This rod keeps the mower's cutting deck level by linking the levers of two cross shafts. It has a bought M8 rod end with a male right-hand thread at each end, locked by a 4 mm jam nut.

The ball centres are 477 mm apart. On each rod end, the stud's tip is 42 mm from the ball, and the thread covers the last 25 mm. The rod carries the deck's weight in tension, and pushes back when the deck meets a stump; allow 1,900 N either way.

The fitter levels the deck here. A change of 1 mm in length moves the deck's rear by about 3 mm, and he should be able to set it in steps of 2 mm. One per machine, 500 a year, in wet grass.

Male rod ends call for a bar tapped at both ends. I use 12 mm free-cutting steel, which leaves 2 mm round the M8 thread. The weakest section is there: 63 mm², or 30 MPa under 1,900 N. In compression the slender bar buckles only at about 9 kN over 477 mm.

At 429 mm long, each end takes 18 mm of stud, and the jam nut still finds thread. The threads are 22 mm deep, so each rod end can go 3 mm further in before its jam nut runs out of thread. The drill runs 5 mm deeper to give the tap room.

Both threads are right-handed, so turning the bar does nothing. Only this rod holds up the deck's rear, which drops when either end comes off, so the fitter first props it on blocks. He then unbolts one rod end and gives it half a turn, 0.63 mm, which moves the deck about 2 mm. The bar is sawn, turned, tapped and zinc plated.

The model, in CadQuery:

```python
"""Tie rod."""

import math
import cadquery as cq

TAP_RUN_OUT = 5
FRONT_SHAFT = (-327, 302)
REAR_SHAFT = (150, FRONT_SHAFT[1])
LEVER_ANGLE = 118
TIE = 50
TIE_D = 12
TIE_THREAD = 22
TIE_SETTING = 4
ROD_END_H = 42


def sin(degrees):
    return math.sin(math.radians(degrees))


def cos(degrees):
    return math.cos(math.radians(degrees))


def polar(radius, degrees, centre=(0, 0)):
    return (centre[0] + radius * cos(degrees), centre[1] + radius * sin(degrees))


TIE_PINS = [polar(TIE, LEVER_ANGLE, shaft) for shaft in (FRONT_SHAFT, REAR_SHAFT)]
TIE_Y = (TIE_PINS[0][0] + TIE_PINS[1][0]) / 2
TIE_HALF = TIE_PINS[1][0] - TIE_Y - ROD_END_H + TIE_THREAD - TIE_SETTING

d = TIE_D
half = TIE_HALF
thread = 8
drill = 6.8
depth = TIE_THREAD
lead = 0.5

bar = cq.Workplane("XY").cylinder(2 * half, d / 2).faces("|Z").edges().chamfer(lead)
for end in (">Z", "<Z"):
    bar = bar.faces(end).workplane().cboreHole(drill, thread, depth, depth + TAP_RUN_OUT)

result = bar
```
